Six identical pivot pins join the bars and links of a plate lift, 1,200 a year.

Measured from the pin's middle, the same on both sides:
- 0 to 15 mm: an aluminium bar with a reamed 4.00 mm hole. The pin must not turn in it.
- 15.1 to 21.1 mm: a polymer bush with a 4.02 mm bore, which turns on the pin.
- From 21.2 mm: a DIN 6799 clip, size 3.2 and 0.6 mm thick, keeps the link on.
- At 31 mm on one side: a lead screw.

With the load centred, the most heavily loaded pin carries 103 N, shared by its two ends. The bushes run dry, so the surface must be smooth, and liquid from spilled plates can reach it.

Stainless 303 turns well and needs no coating that could wear off in a dry bush. I turn the pin and then grind its running diameter to 3.96 mm. That leaves 0.06 mm in the bush and 0.04 mm in the bar, the latter for a retaining compound that stops it turning.

Each end carries 52 N at the bush's middle, 3.1 mm out from the bar: 160 N mm, or about 26 MPa in a 3.96 mm pin. The clip's groove lies outside the bush, so the bending doesn't reach it.

The grooves start 21.2 mm from the middle, 3.2 mm in diameter and 0.7 mm wide for the 0.6 mm clip. Beyond each, 1.5 mm of pin backs the clip and ends in a small chamfer for entering the bushes. The whole pin is 46.8 mm long and alike at both ends, so it can't go in the wrong way round.

CAD program (build123d, mm):

```python
"""Link pin."""

from build123d import *

BAR_W = 30
PLAY = 0.1
PIN_D = 4
BUSH_L = 6
PIN_GRIP, CLIP_D, CLIP_T = BAR_W / 2 + 2 * PLAY + BUSH_L, 3.2, 0.6            # DIN 6799 3.2


def turned(*profile):
    """A profile of (radius, z), revolved about z."""
    with BuildSketch(Plane.XZ) as section:
        Polygon(*profile, align=None)
    revolve(section.sketch, Axis.Z)


with BuildPart() as pin:
    r, groove = PIN_D / 2 - 0.02, PIN_GRIP + CLIP_T + 0.1
    turned((0, 0), (r, 0), (r, PIN_GRIP), (CLIP_D / 2, PIN_GRIP), (CLIP_D / 2, groove), (r, groove), (r, groove + 1.2),
           (r - 0.3, groove + 1.5), (0, groove + 1.5))
    mirror(about=Plane.XY)

result = pin.part
```
